The left upper arm of a toy figure, posed by hand and held by friction. Datum: shoulder axis and the arm's inner face; draw the arm hanging, with angles from the rear, upward positive.

Inward, it turns in a 7.65 mm hole through a wall that ends 3.6 mm in. An O-ring of 7 × 1.5 mm lies in a 9.8 mm seat at the hole's mouth. Behind the wall a stop disc is screwed on (2.3 × 8 mm). Its pocket is 7.4 mm round, 2.9 mm deep, with flats 4.8 mm apart along 252.5°.

The elbow is 23.4 mm below, centred 8.1 mm outward: a forearm fork with a 5.83 mm gap, a 5 mm pivot and a lug 44° wide outside 4.5 mm radius. The lug points along the forearm, and its middle may swing from 179° to 214°. An O-ring of 5 × 1.5 mm in the fork's outer cheek presses on the eye and holds the pose.

The hand, 38 mm beyond the elbow, may be pulled 70 N any way. 100,000 a year.

Blue ABS, moulded in colour, suits a visible part that takes knocks. The shoulder is a hollow cap with 1.6 mm walls, open toward the body, so most of it moulds evenly. The journal's root inside is 8 mm thick, though, and if solid would draw a sink in the outer face. A blind hole there, 5 mm across and 7 mm deep, cores the root to a 1.5 mm wall. The screw's hole stops 1.2 mm short of it.

A 7.4 mm journal passes the wall and ends in a key with two flats. The key turns the stop disc, and the screw only holds it on. Ribs inside the cap bear on the body and keep the O-ring in its seat.

The elbow eye is 11.2 mm across and 5.6 mm thick, to fit the fork. A recess in its rim, from 157° to 236°, gives the 44° lug its 35° of swing, and its ends are the stops.

The neck above the eye is 9.4 × 5.6 mm and blends into the arm. The fork fixes its thickness. With the forearm square to the arm, a sideways pull at the hand twists the neck, which yields at about 23 MPa × 70 mm³ / 38 mm = 42 N, so it misses the 70 N. A neck and eye 8 mm thick would hold 23 × 131 / 38 = 79 N, but they need a fork with a gap of 8.23 mm, each cheek 1.2 mm further out.

The elbow's stops miss it too. The lug meets each end of the recess on only 6 mm², 5 mm from the pivot's axis, which crushes at about 40 MPa × 6 mm² × 5 mm / 38 mm = 32 N. An 8 mm eye that is also 13 mm across would give 16 mm² at 5.5 mm, and 93 N. The fork's lug must then run out to 6.5 mm radius and across the wider gap, the forearm must clear the larger eye, and the arm above it must end 1 mm higher.

The shoulder is weakest. The hand can be 55 mm from its axis, and with the arm on its stop a pull there twists the key, which yields at about 23 MPa × 32 mm³ / 55 mm = 13 N. A sideways pull bends the journal, which alone holds 40 MPa × 40 mm³ / 55 mm = 29 N.

To relieve the key, the stop would move to a lug along the top of the cap's rim, 12 mm long, 3.2 mm thick and 3 mm high. Its ends would hold 40 MPa × 8.9 mm² × 12.1 mm / 55 mm = 78 N, and its root on the 1.6 mm rim 23 MPa × 19 mm² × 11 mm / 55 mm = 87 N. The body behind the shoulder lies only about 3.5 mm in, so the lug can't be higher. The body needs two faces that end the lug's swing, at 90° and -45° from the rear. They reach from 10 to 14 mm from the axis and to 0.2 mm from the arm, with 6 mm of plastic behind each.

A journal 10.5 mm thick and round to its end would hold 40 × 113 / 55 = 82 N, with a 3 × 12 mm screw. A slot across its end must turn the disc, which could otherwise rub the screw loose. The blind hole in the outer face would grow to 7 mm across, which keeps the root's wall at 2 mm. The body then needs a 10.75 mm hole, a 12.9 mm seat for an O-ring of 10 × 1.5 mm, and a room 14.8 mm across behind the wall, in both its halves. The disc must be 14.2 mm across and 4.3 mm thick, with a round pocket of 10.6 mm, 2.9 mm deep, and a tongue 1.8 mm wide and 1.3 mm high for the slot.

Round the journal's 8 mm root, the cap's 1.6 mm face alone would shear at about 23 MPa × 80 mm³ / 55 mm = 33 N. So the ribs run out to the cap's walls, where two in line, 21 mm from end to end, hold 23 MPa × 9 mm² × 21 mm / 55 mm = 79 N. They would serve the thicker journal too.

The stronger neck, eye, stop and journal don't fit the brief's fork, hole, seat and disc. So the arm keeps the sizes that fit, and misses the 70 N at the key, the journal, the elbow's stops and the neck. The lead engineer must settle, before any of the moulds is cut, whether the body, the disc and the forearm change together with the arm. No change to the arm alone meets the need.

The part in build123d (millimetres):

```python
"""Left upper arm."""

import math
from functools import cache
from build123d import *

TOP = Plane.XY
SIDE = Plane.YZ
WALL = 1.6
DRAFT = 1.0
RIB_DRAFT = 0.6
PIN_DRAFT = 0.55
PILOT = 1.9
SHOULDER_D = 7.4
SHOULDER_WALL = 3.6
CORE_D, CORE_L = 5, 7  # blind hole in the outer face
PAULDRON = [(-11, -9.5, 4), (10, -9.5, 4), (12, 2, 9), (7, 11.5, 8), (-7, 11.5, 8), (-12, 2, 9)]
PAULDRON_H, PAULDRON_BEVEL = 9.8, 2.8
ARM, ARM_IN, ARM_OUT = [(-5.2, -16.8, 0.5), (5.2, -16.8, 0.5), (6.6, -8.5), (-6.6, -8.5)], 3.4, 11.8
ARM_L, ARM_A, ARM_MID, EYE_R, EYE_T, EYE_NECK_W = 23.4, 220, 8.1, 5.6, 5.6, 9.4  # ARM_A and FOREARM_A give a pose, in degrees from the rear, upward
FOREARM_A = 159
ELBOW_D = 5
LUG_R = 4.5
LUG_A = 22
SHOULDER_RANGE, ELBOW_RANGE = (-60, 15), (-30, 5)  # degrees of swing from that pose
STOP_KEY = 4.8
STOP_KEY_L = 2.9
STOP_A = 180 - sum(SHOULDER_RANGE) / 2


def tan(degrees):
    return math.tan(math.radians(degrees))


def polar(r, degrees, about=(0, 0)):
    return about[0] + r * math.cos(math.radians(degrees)), about[1] + r * math.sin(math.radians(degrees))


def rect(u0, u1, v0, v1, r=0):
    return [(u0, v0, r), (u1, v0, r), (u1, v1, r), (u0, v1, r)]


def centred(at, width, height, r=0):
    return rect(at[0] - width / 2, at[0] + width / 2, at[1] - height / 2, at[1] + height / 2, r)


def turned(points, degrees, to=(0, 0)):
    """An outline turned about the origin, then moved."""
    return [(*polar(math.hypot(*p[:2]), math.degrees(math.atan2(p[1], p[0])) + degrees, to), *p[2:]) for p in points]


def sector(r, start, end, about=(0, 0)):
    """A wedge that covers the circle of radius r between two angles."""
    return [about, *(polar(r * 1.2, start + (end - start) * k / 3, about) for k in range(4))]


def outline(points, inset=0.0):
    """The closed wire through points (u, v) or (u, v, corner radius), set in by inset."""
    spots = [Vector(p[0], p[1]) for p in points]
    hand = math.copysign(1, sum(a.cross(b).Z for a, b in zip(spots, spots[1:] + spots[:1])))
    corners = []
    for k, p in enumerate(spots):
        a, b = (p - spots[k - 1]).normalized(), (spots[(k + 1) % len(spots)] - p).normalized()
        p = p + Vector(-a.Y - b.Y, a.X + b.X) * (hand * inset / (1 + a.dot(b)))
        if len(points[k]) > 2 and points[k][2]:
            r = max(points[k][2] - inset * math.copysign(1, hand * a.cross(b).Z), 0.2)
            half = math.acos(a.dot(b)) / 2
            corners.append((p - a * r * math.tan(half), p + (b - a).normalized() * r * (1 / math.cos(half) - 1), p + b * r * math.tan(half)))
        else:
            corners.append((p,))
    edges = []
    for corner, following in zip(corners, corners[1:] + corners[:1]):
        if len(corner) == 3:
            edges.append(Edge.make_three_point_arc(*corner))
        edges.append(Edge.make_line(corner[-1], following[0]))
    return Wire(edges)


def prism(points, w0, w1, on=TOP, draft=DRAFT, inset=0.0):
    """An outline, true to size at w0, drawn to w1 and narrowing by draft (widening if negative)."""
    start = on.offset(w0).location * outline(points, inset)
    if not draft:
        return Solid.extrude(Face(start), on.z_dir * (w1 - w0))
    return Solid.make_loft([start, on.offset(w1).location * outline(points, inset + abs(w1 - w0) * tan(draft))], ruled=True)


def cone(d, w0, w1, at=(0, 0), on=TOP, draft=DRAFT):
    """A round feature, d across at w0, drawn to w1 and narrowing by draft (widening if negative)."""
    plane, h = Plane(on.from_local_coords((*at, w0)), on.x_dir, on.z_dir * math.copysign(1, w1 - w0)), abs(w1 - w0)
    return Solid.make_cone(d / 2, d / 2 - h * tan(draft), h, plane) if draft else Solid.make_cylinder(d / 2, h, plane)


def pad(points, w0, w1, **how):
    add(prism(points, w0, w1, **how))


def pocket(points, w0, w1, **how):
    add(prism(points, w0, w1, **how), mode=Mode.SUBTRACT)


def post(d, w0, w1, places=((0, 0),), **how):
    add([cone(d, w0, w1, at, **how) for at in places])


def bore(d, w0, w1, places=((0, 0),), draft=0, **how):
    add([cone(d, w0, w1, at, draft=draft, **how) for at in places], mode=Mode.SUBTRACT)


def pilot(w0, w1, places=((0, 0),), **how):
    """The hole for a thread-forming screw, with its mouth at w0."""
    bore(PILOT, w0, w1, places, draft=PIN_DRAFT, **how)


ARM_TURN = ARM_A - 270  # the upper arm is drawn hanging straight down
ELBOW = (0, -ARM_L)
EYE_NECK = rect(-EYE_NECK_W / 2, EYE_NECK_W / 2, -ARM_L, ARM[0][1] + 2.4)
EYE_ROOT = [(ARM[0][1] + 0.4, ARM_MID - EYE_T / 2 - 1.1), (ARM[0][1] - 0.7, ARM_MID - EYE_T / 2), (ARM[0][1] - 0.4, ARM_MID + EYE_T / 2), (ARM[0][1] + 0.7, ARM_OUT - 0.1)]


def stop_key(w0, w1, angle, play=0.0):
    return cone(SHOULDER_D + play, w0, w1) & prism(turned(centred((0, 0), 10, STOP_KEY + play), angle), w0, w1)


@cache
def make_left_upper_arm():
    top, lugs = PAULDRON_H + PAULDRON_BEVEL, FOREARM_A - ARM_TURN
    with BuildPart() as arm:
        pad(PAULDRON, 0, PAULDRON_H, draft=2)
        pad(PAULDRON, PAULDRON_H, top, draft=45, inset=PAULDRON_H * tan(2))
        pad(ARM, ARM_IN, ARM_OUT, draft=4)
        pad(EYE_NECK, ARM_MID - EYE_T / 2, ARM_MID + EYE_T / 2)
        pad(EYE_ROOT, 0.5 - EYE_NECK_W / 2, EYE_NECK_W / 2 - 0.5, on=SIDE, draft=0)  # blends the neck into the arm
        post(2 * EYE_R, ARM_MID - EYE_T / 2, ARM_MID + EYE_T / 2, [ELBOW])
        with BuildPart(mode=Mode.PRIVATE) as room:
            pad(PAULDRON, 0, PAULDRON_H - 0.7, draft=2, inset=WALL)
            pad(PAULDRON, PAULDRON_H - 0.7, top - WALL, draft=45, inset=WALL + (PAULDRON_H - 0.7) * tan(2))
            for a in (45, 135):  # ribs that tie the journal to the cap's walls, bear on the torso and keep the ring in its seat
                pocket(turned(centred((0, 0), 1, 30), a), 0, top, draft=-RIB_DRAFT)
        add(room.part, mode=Mode.SUBTRACT)
        pocket([(-2.8, -14.2), (2.8, -14.2), (3.8, -10), (-3.8, -10)], ARM_IN, ARM_OUT - WALL, draft=4)
        eye = (ARM_MID - EYE_T / 2 - 0.1, ARM_MID + EYE_T / 2 + 0.1)
        bore(ELBOW_D + 0.2, 0, top, [ELBOW])
        add(prism(sector(8, lugs + ELBOW_RANGE[0] - LUG_A, lugs + ELBOW_RANGE[1] + LUG_A, ELBOW), *eye, draft=-RIB_DRAFT) - cone(2 * LUG_R - 0.4, *eye, ELBOW), mode=Mode.SUBTRACT)  # its ends stop the elbow
        post(SHOULDER_D + 0.4, 0, top - 1, draft=-RIB_DRAFT)  # the journal's root, and the journal
        post(SHOULDER_D, 0, -SHOULDER_WALL - 0.1, draft=RIB_DRAFT)
        add(stop_key(-SHOULDER_WALL, -SHOULDER_WALL - 0.1 - STOP_KEY_L, STOP_A - ARM_TURN, -0.15))
        bore(CORE_D, top, top - CORE_L, draft=RIB_DRAFT)  # cores the root, against a sink
        pilot(-SHOULDER_WALL - 0.1 - STOP_KEY_L, top - CORE_L - 1.2)
    return arm.part


result = make_left_upper_arm()
```
